- Houses a camera's blade shutter and iris, and fixes them to the lens board.
- Datum: lens axis; z forward from the board's front; angles anticlockwise from 3 o'clock, seen from the front.
- Board: 1 mm, 30.1 mm hole; M30 x 0.5 ring behind; 3.1 mm locating hole at radius 24.3, 342°.
- Rear glass: 25 mm, front edge at z 1.4. Beam: 20.3 mm.
- Iris ring: bore 34.12, z 0.5 to 1.5; five 1.5 mm pins at radius 20.3, 8 to 26.3° short of the pivots.
- Pivots for iris leaves and blades (1.6 mm holes): radius 23.5, every 72° from 18°, z 2.8 to 5.
- Mechanism plate: 52.3 mm; M1.6 threads at radius 24.3, 54, 198, 342°.
- Dividers: two 0.4 mm discs, 51.8 mm, between the screw bosses (z 3.45) and the plate's feet (z 4.25).
- Levers leave at 149 to 162° and 302 to 360° (above z 10.3), 194 to 205° (above 9.2).
- Speed ring: 55 mm, on z 11.6.
- Cable socket: 3 mm, vertical, x -25, z 6.8.
- Knock: 17 N sideways, z 24.
- 10,000 a year.

So many pivots, slots and notches in one cup call for a die casting. I use aluminium A380, painted black against stray light. The wall is about 1.2 mm thick and 55 mm across; the floor is 1.2 mm.

Five 1.5 mm posts are cast on the floor, and each carries a leaf and a blade. Slots of 1.8 mm let the iris pins through. The iris ring turns on a 34 mm collar behind the floor. The opening is 22.5 mm, clear of the beam.

The M30 x 0.5 mount and the 25.04 mm glass seat are turned in one chucking, so they share an axis. The 17 N knock, on a 26 mm arm, gives only 17 x 26 / 1122 = 0.4 MPa at the thread's relief. The floor bears more: the plate's worst-loaded screw, 27.2 mm from the line through the other two, pulls on it with 17 x 22 / 27.2 = 13.8 N, 7.3 mm out from the collar. On a strip 10 mm wide that makes 6 x 13.8 x 7.3 / (10 x 1.2²) = 42 MPa, well under A380's yield of about 160 MPa.

The 30 mm land in front of the relief centres the case in the board. A land of 1 mm, just as long as the board is thick, would stop the ring 0.05 mm short of a 0.95 mm board and leave the case loose. So the relief runs forward to z -0.7, and the 0.7 mm land stays 0.3 mm inside a 1 mm board.

Three 1.7 mm holes take the plate's screws. At 342° the boss is raised, so that the screw's head stands out into the board's hole and stops the case from turning. Notches in the rim let the levers out and limit their travel.

The part in CadQuery (millimetres):

```python
"""Shutter case."""

"""A casting with its bores."""

import math

import cadquery as cq

MOUNT_D = 30
MOUNT_END = -5.6
CASE_R, CASE_BACK, FLOOR_Z, CASE_TOP, APERTURE_R, TUBE_R = 27.5, 1.6, 2.8, 11.6, 11.25, 17
BLADES = 5
POST_R = 23.5
POST_AT = 18
PIN_R = 20.3
BLADE_PIN = 1.5
IRIS_STOPS = (26.3, 24.7, 22.5, 19.2, 14.5, 8)
DIVIDER_Z = 3.45
PLATE_Z = 6.25
PAWL_Z = 9.4
TRIGGER_Z = 10.5
SETTING_AT = 307
SETTING_ROOT = 331
SETTING_RANGE = (-1.5, 25.5)
SPEED_AT, SPEED_STEP, SPEEDS = 97, 10, 5  # 1/25, 1/50, 1/100, B and T
SOCKET = (-25, 12.5, 6.8)


def polar(r, angle):
    return r * math.cos(math.radians(angle)), r * math.sin(math.radians(angle))


POST_ANGLES = [POST_AT + 360 * k / BLADES for k in range(BLADES)]
CASE_SCREWS = [polar(24.3, a) for a in (54, 198, 342)]


def arc_slot(wp, r, start, end, width):
    """Draw a round-ended slot along an arc about the origin."""
    h, mid = width / 2, (start + end) / 2
    (sx, sy), (ex, ey) = polar(r, start), polar(r, end)
    (tsx, tsy), (tex, tey) = polar(h, start - 90), polar(h, end + 90)
    return (
        wp.moveTo(*polar(r + h, start))
        .threePointArc(polar(r + h, mid), polar(r + h, end))
        .threePointArc((ex + tex, ey + tey), polar(r - h, end))
        .threePointArc(polar(r - h, mid), polar(r - h, start))
        .threePointArc((sx + tsx, sy + tsy), polar(r + h, start))
        .close()
    )


def level(z):
    return cq.Workplane("XY", origin=(0, 0, z))


GLASS_R = 12.5
REAR_SEAT, SCREW_SEATS = 1.4, (CASE_BACK, CASE_BACK, 0.6)  # the last screw's head stands out into the lens board


def lever_notches():
    """Where the trigger, the setting ring's arm and the self-timer's lever pass through the case's wall, which stops them."""
    notches = cq.Workplane("XY")
    for start, end, z in (
        (148.5, 162.5, TRIGGER_Z - 0.2),
        (SETTING_AT + SETTING_RANGE[0] - 3.9, SETTING_ROOT + SETTING_RANGE[1] + 3.8, TRIGGER_Z - 0.2),
        (193.6, 205, PAWL_Z - 0.2),
    ):
        notch = (
            cq.Workplane("XZ")
            .polyline([(25, z), (29, z), (29, CASE_TOP), (25, CASE_TOP)])
            .close()
            .revolve(end - start, (0, 0, 0), (0, 1, 0))
            .rotate((0, 0, 0), (0, 0, 1), start)
        )
        notches = notches.add(notch)
    return notches.vals()


def cast_shutter_case():
    r = MOUNT_D / 2
    case = (
        cq.Workplane("XZ")
        .polyline([
            (GLASS_R + 0.02, MOUNT_END), (r - 0.3, MOUNT_END), (r, MOUNT_END + 0.3),
            (r, -2), (r - 0.4, -2), (r - 0.4, -0.7), (r, -0.7), (r, 0),  # the land is shorter than the board is thick, so that the ring clamps
            (TUBE_R, 0), (TUBE_R, CASE_BACK), (CASE_R - 0.2, CASE_BACK),
            (CASE_R, CASE_TOP), (26.35, CASE_TOP), (26.1, FLOOR_Z),
            (APERTURE_R, FLOOR_Z), (APERTURE_R, REAR_SEAT), (GLASS_R + 0.02, REAR_SEAT),
        ])
        .close()
        .revolve(360, (0, 0, 0), (0, 1, 0))
        .edges(cq.selectors.RadiusNthSelector(-2))  # the rim of the back
        .fillet(0.8)
    )

    # speed scale
    scale = arc_slot(
        level(CASE_TOP), CASE_R - 0.35, SPEED_AT - 3, SPEED_AT + SPEED_STEP * (SPEEDS - 0.6), 1.4
    ).extrude(5.5 - CASE_TOP, taper=1)
    marks = (
        level(5)
        .polarArray(CASE_R + 0.3, SPEED_AT, SPEED_STEP, SPEEDS, fill=False)
        .rect(0.6, 0.5)
        .extrude(3)
    )
    case = case.union(scale).cut(marks)

    # blade pins and screw bosses
    pins = (
        level(FLOOR_Z)
        .polarArray(POST_R, POST_AT, 360, BLADES)
        .circle(BLADE_PIN / 2)
        .extrude(PLATE_Z - 0.5 - FLOOR_Z)
    )
    bosses = level(FLOOR_Z).pushPoints(CASE_SCREWS).circle(3.1 / 2).extrude(DIVIDER_Z - FLOOR_Z)
    rear_boss = (
        level(SCREW_SEATS[-1])
        .pushPoints(CASE_SCREWS[-1:])
        .circle(3.4 / 2)
        .extrude(CASE_BACK - SCREW_SEATS[-1])
    )
    case = case.union(pins).union(bosses).union(rear_boss)

    # iris slots
    for a in POST_ANGLES:
        slot = arc_slot(level(0), PIN_R, a - IRIS_STOPS[0] + 0.4, a - IRIS_STOPS[-1] - 0.4, 1.8)
        case = case.cut(slot.extrude(FLOOR_Z))

    for notch in lever_notches():
        case = case.cut(cq.Workplane(obj=notch))

    # stepped socket along y
    socket = (
        cq.Workplane("XY", origin=SOCKET)
        .polyline([(0, -9), (1.5, -9), (1.5, 0), (2.2, 0), (2.2, 2), (2.7, 2), (2.7, 6), (0, 6)])
        .close()
        .revolve(360, (0, 0, 0), (0, 1, 0))
    )
    return case.cut(socket)


casting = cast_shutter_case()
bores = (
    level(SCREW_SEATS[-1])
    .pushPoints(CASE_SCREWS)
    .circle(1.7 / 2)
    .extrude(DIVIDER_Z - SCREW_SEATS[-1])
)

result = casting.cut(bores)
```
